A geared motor is bolted through a 9.5 mm steel plate and must slide 10 mm each way to tension its chain, but no spanner can reach the far side of the plate, where only 15 mm of room is left. On each side of the motor two M10 bolts stand 90 mm apart, in slots 11 mm wide and 31 mm long that run across the line joining them, and the bolts reach 10 mm beyond the plate. Each bolt is tightened to about 20 kN, so that four of them hold a chain pull of 5.4 kN by friction; 160 of these pieces are needed a year.

The bolts need threads that cannot turn and that travel with the motor. Loose nuts would spin, and welded ones would not slide. One strip with two tapped holes does both: each bolt stops the strip from turning with the other.

The strip is 7.9 mm thick, which gives M10 five full turns of thread and lets the bolt's tip come through. It uses about half of the 15 mm behind the plate. It is 24 mm wide and 118 mm long, with 14 mm beyond each hole's centre, so it bridges both 11 mm slots and rests on solid plate between and beside them. That leaves about 2,300 mm² of contact, or 17 MPa with both bolts tight.

Mild steel is enough. The strip is laser-cut, tapped and painted, with 3 mm corners so that it can be pushed in by hand without catching. To tension the chain, the fitter slackens the bolts from the motor's side and slides motor and strips together.

The model, in CadQuery:

```python
"""Motor nut strip."""

import cadquery as cq

T8 = 7.94
GEARMOTOR_FEET = [(x, z) for x in (-70, 70) for z in (-25, -115)]

rows = sorted({z for _, z in GEARMOTOR_FEET})

result = (
    cq.Workplane("XY", origin=(0, (rows[0] + rows[1]) / 2, 0))
    .rect(24, rows[1] - rows[0] + 2 * 14)
    .extrude(T8)
    .edges("|Z")
    .fillet(3)
    .faces(">Z")
    .workplane(origin=(0, 0, 0))
    .pushPoints([(0, z) for z in rows])
    .hole(10)
)
```
